An air slide has two cylinders, each with a fixed rod through it. The piston sits on the rod and parts the two air chambers while the cylinder slides over it.
- Cylinder: 25 H7, honed, moving at up to 500 mm/s over 100 mm
- Rod: 13.97 mm, with two retaining rings 12.1 mm apart that hold the piston lengthwise
- The rod is centred in the cylinder by bearings at both ends, so the piston carries no side load
- No air may pass along the cylinder or along the rod
- Pressure 0.1 to 1.0 MPa from either side, 1.5 MPa at proof, or 505 N of thrust
- Greased once, dry air, -10 to 60 °C
- Yearly need: 4,000

With no side load to carry, the piston is only a holder for two seals. It is turned from 6061-T6 bar and anodised. Bore, outside and both grooves are cut in one chucking, which keeps the seals concentric.

The outside is 24.8 mm, so 0.1 mm of air all round keeps metal off the honed wall. The length of 12 mm leaves 0.1 mm between the rings, enough to fit them.

The outer groove is 20 mm across its floor and 2.15 mm wide. It takes a nitrile seal 2.9 mm high, which the cylinder squeezes to 2.5 mm, about a seventh. A groove in the bore, 1.2 mm deep and 2 mm wide, takes an O-ring of 1.5 mm cord squeezed by a fifth, and this closes the path along the rod.

Both grooves lie at mid-length with 1.8 mm of metal between their floors. All end edges are chamfered 0.3 mm.

CAD program (build123d, mm):

```python
"""Piston."""

from build123d import *

MOUTH = 0.3  # chamfer of the end edges, in the bore and outside
BORE = 25  # the cylinder's, H7 once anodised; honed to Ra 0.1 before it, which leaves the seals about Ra 0.4
ROD = 14
CORD_GROOVE_W = 2
CORD_GROOVE_DEPTH = 1.2
PISTON_D = BORE - 0.2
PISTON_L = 12
PISTON_GROOVE = 20
PISTON_GROOVE_W = 2.15

with BuildPart() as piston:
    Cylinder(PISTON_D / 2, PISTON_L)
    Cylinder(ROD / 2, PISTON_L, mode=Mode.SUBTRACT)
    chamfer(piston.edges().filter_by(GeomType.CIRCLE), MOUTH)
    with BuildSketch(Plane.XZ):  # grooves for the piston seal and the gasket
        with Locations((PISTON_GROOVE / 2, 0)):
            Rectangle(BORE - PISTON_GROOVE, PISTON_GROOVE_W, align=(Align.MIN, Align.CENTER))
        with Locations((ROD / 2, 0)):
            Rectangle(2 * CORD_GROOVE_DEPTH, CORD_GROOVE_W)
    revolve(axis=Axis.Z, mode=Mode.SUBTRACT)

result = piston.part
```
